- Carries the end turns of one coil over the end of a stator tooth in a servo motor. Both ends of twelve teeth: 96,000 a year.
- Datum: the stack's end face; radii from the motor's axis.
- Tooth 8 mm wide, with a 2 mm hole at radius 42. A 2 mm stud at radius 37 may stand 0.25 mm proud.
- Slot liners 0.5 mm thick stand 1.2 mm proud on both sides of the tooth.
- Coil: 0.41 mm wire, between radii 32.7 and 40.4, up to 5.6 mm thick. A 1.5 mm lane to the next coil, 30 degrees away, stays free for the needle.
- At the rear end, two 1 x 8 mm terminal pins, 42.2 mm out along the tooth and 6.4 mm apart, take the wire's ends. A circuit board rests on the cap, 10.2 mm from the stack.
- Bore 62 mm inside, case 90.5 mm outside. Winding trips at 155 °C.

One shape serves both ends, so a single mould makes all 24; the front caps simply get no pins. PPS with 40% glass holds its shape at winding temperature and under the wire's pull.

A plinth 7.6 mm wide fits between the liners, and the bed above is 9 mm wide, so it covers their ends. The bed's edges are rounded to 2 mm, which lets the wire turn without a kink. With the bed 2 mm high and the coil 5.6 mm thick, the 9 mm cheeks still stand 1.4 mm above the turns. They are as wide as the coil and no wider, so the needle's lane stays open.

A tapered peg, 2.5 mm long, locates the cap until the coil holds it. Two posts take the terminal pins 3 mm deep with 0.1 mm of play, for bonding: a press fit could crack the glass-filled plastic. Slots in the outer cheek lead the wire to them.

The part in CadQuery (millimetres):

```python
"""Tooth cap."""

import math
import cadquery as cq

TEETH = 12
STATOR_BORE = 62
TOOTH_W = 8
SHOE_AT = 32.2
YOKE_AT = 40.9
SLOT_MOUTH = 2.5
PEG_AT, PEG_D, PEG_L = 42, 2, 2.5
INTERLOCK_AT = 37
INTERLOCK_D = 2
INTERLOCK_H = 0.25
LINER_T, LINER_LAP = 0.5, 1.2  # the liners wrap round the tooth tips, and overlap the caps at both ends
BED_H, CHEEK_H, CHEEK_T = 2, 9, 1.8  # tooth caps
BED_W, BED_IN, BED_OUT = TOOTH_W + 2 * LINER_T, SHOE_AT + LINER_T, YOKE_AT - LINER_T
NEEDLE_GAP = SLOT_MOUTH - 2 * LINER_T  # leaves 35 mm2 a coil side, which 172 turns of 0.41 over the enamel fill to 65%
COIL_PIN_AT = 42.2
COIL_PIN_PITCH = 6.4
COIL_PIN_D = 1
COIL_PIN_SUNK = 3
TERMINAL_W = 3.2
TERMINAL_H = 6
COIL_PIN_PLAY = 0.1


def lean(height, angle):
    return abs(height) * math.tan(math.radians(angle))


HALF_PITCH = 180 / TEETH
COIL_PINS = [(COIL_PIN_AT, side * COIL_PIN_PITCH / 2) for side in (-1, 1)]


def rounded_rect(length, width, radius):
    return cq.Sketch().rect(length, width).vertices().fillet(radius)


def coil_reach(at):
    """From a tooth's middle to the needle's lane, at that distance from the axis."""
    return lean(at, HALF_PITCH) - NEEDLE_GAP / 2 / math.cos(math.radians(HALF_PITCH))


def cap_envelope():
    """Its tooth lies along x; z = 0 is level with the liners' ends, and its plinth stands between them on the stack."""
    back = COIL_PIN_AT + TERMINAL_W / 2
    bed = (
        cq.Workplane("XY", origin=(BED_IN - 0.5, 0, 0))
        .box(BED_OUT - BED_IN + 1, BED_W, BED_H + 0.01, centered=(False, True, False))
        .edges("|X and >Z")
        .fillet(BED_H)
    )
    # cheeks on the shoe and on the yoke, both as wide as the coil
    bore = STATOR_BORE / 2 + 0.2
    shoe_cheek = (
        cq.Workplane("XY")
        .polyline([(x, side * coil_reach(x)) for x, side in ((BED_IN - 4, -1), (BED_IN, -1), (BED_IN, 1), (BED_IN - 4, 1))])
        .close()
        .extrude(CHEEK_H, taper=1)
        .cut(cq.Workplane(obj=cq.Solid.makeCone(bore, bore + lean(CHEEK_H, 1), CHEEK_H)))
    )
    yoke_cheek = (
        cq.Workplane("XY", origin=(BED_OUT + CHEEK_T / 2, 0, 0))
        .placeSketch(rounded_rect(CHEEK_T, 2 * coil_reach(BED_OUT), 0.5))
        .extrude(CHEEK_H, taper=1)
    )
    # two terminal posts, each under a wire slot in the outer cheek
    wire_slots = (
        cq.Workplane("XY", origin=(0, 0, TERMINAL_H))
        .pushPoints(COIL_PINS)
        .rect(4 * CHEEK_T, TERMINAL_W - 0.6)
        .extrude(CHEEK_H, taper=-1)
    )
    posts = cq.Workplane("XY").pushPoints(COIL_PINS).circle(TERMINAL_W / 2).extrude(TERMINAL_H, taper=1)
    # plinth and locating peg
    step = (
        cq.Workplane("XY", origin=(PEG_AT + 0.3, 0, 0))
        .rect(2 * (back - PEG_AT - 0.4), COIL_PIN_PITCH)
        .extrude(BED_H - 0.4, taper=1)
    )
    plinth_l = back - STATOR_BORE / 2 - 0.7
    plinth = (
        cq.Workplane("XY", origin=(STATOR_BORE / 2 + 0.5 + plinth_l / 2, 0, 0))
        .placeSketch(rounded_rect(plinth_l, TOOTH_W - 0.4, 0.6))
        .extrude(LINER_LAP, taper=1)
        .mirror("XY")
    )
    peg = cq.Workplane(
        obj=cq.Solid.makeCone(
            PEG_D / 2 - 0.15, PEG_D / 2 - 0.08, PEG_L, pnt=cq.Vector(PEG_AT, 0, -LINER_LAP - PEG_L)
        )
    )
    return (
        bed.union(shoe_cheek)
        .union(yoke_cheek)
        .cut(wire_slots)
        .union(posts)
        .union(step)
        .union(plinth)
        .union(peg)
    )


pin_holes = (
    cq.Workplane("XY", origin=(0, 0, TERMINAL_H))
    .pushPoints(COIL_PINS)
    .circle((COIL_PIN_D + COIL_PIN_PLAY) / 2)
    .extrude(-COIL_PIN_SUNK)
)
# room for the first sheet's stud
stud_room = cq.Workplane(
    obj=cq.Solid.makeCone(
        INTERLOCK_D / 2 + 0.4, INTERLOCK_D / 2 + 0.3, 2 * INTERLOCK_H, pnt=cq.Vector(INTERLOCK_AT, 0, -LINER_LAP)
    )
)

result = cap_envelope().cut(pin_holes).cut(stud_room)
```
